Two angular-contact bearings sit against a lip in an aluminium motor housing, and this ring must clamp their outer rings from below so that they have no end play. The outer rings measure 30 mm outside and 23.6 mm inside. The housing has an M31 x 0.75 thread that starts 3.5 mm below the bearings' face and runs into a relief 0.7 mm short of it.

The motor's windings end 4 mm below the bearings' face, and a 14 mm shaft turns in the middle. If the motor runs into its end stop, the bearings push down on the ring with about 7 kN, by estimate. It is tightened from below, down a 37.6 mm bore, before windings and shaft go in. Product volume is 200 a year, one in each.

Only 4 mm lies between bearings and windings, so the ring is 3.5 mm thick and has no collar or hexagon. Four round notches, 3 mm across, in the edge of its bore take a tube spanner from below, and leave 1.75 mm up to the thread's crest.

The bore is 24.5 mm, a little more than the inside of the outer rings, so the nut presses on those alone and stays clear of inner rings and shaft.

About 2.5 mm of thread engages. At 7 kN the shear is roughly 7,000 / (π x 30.5 x 2.5 x 0.5) = 58 MPa, which 7075-T6 carries easily. The ring is threaded and bored on the end of a bar, parted off and notched. Its thread and bearing face come from one chucking, so it presses evenly.

The model, in FreeCAD:

```python
"""Bearing nut. It clamps the outer rings of the pair; a tube spanner takes its four notches.

Z points up along the motor's axis. The bearings' face is at z = 126.5, and the ring lies below it.
"""

import FreeCAD as App
import Part
from FreeCAD import Vector

BEARING_Z = 126.5
BEARING_NUT_Z, BEARING_THREAD, BEARING_NUT_BORE, BEARING_NUT_NOTCH = 123, 31, 24.5, 3
BEARING_NUT_OUT = [(BEARING_THREAD / 2 - 0.3, BEARING_NUT_Z), (BEARING_THREAD / 2, BEARING_NUT_Z + 0.3), (BEARING_THREAD / 2, BEARING_Z - 0.6), (BEARING_THREAD / 2 - 0.6, BEARING_Z)]


def turned(outside, inside):
    """A body of revolution about Z from (radius, z) profiles."""
    points = [Vector(r, 0, z) for r, z in [*outside, *reversed(inside)]]
    face = Part.Face(Part.makePolygon(points + points[:1]))
    return face.revolve(Vector(0, 0, 0), Vector(0, 0, 1), 360)


nut = turned(BEARING_NUT_OUT, [(BEARING_NUT_BORE / 2, BEARING_NUT_Z), (BEARING_NUT_BORE / 2, BEARING_Z)])
notch = Part.makeCylinder(BEARING_NUT_NOTCH / 2, BEARING_Z - BEARING_NUT_Z, Vector(-BEARING_NUT_BORE / 2, 0, BEARING_NUT_Z))
for k in range(4):
    nut = nut.cut(notch.rotated(Vector(0, 0, 0), Vector(0, 0, 1), 90 * k))

result = nut.removeSplitter()
Part.show(result)
```
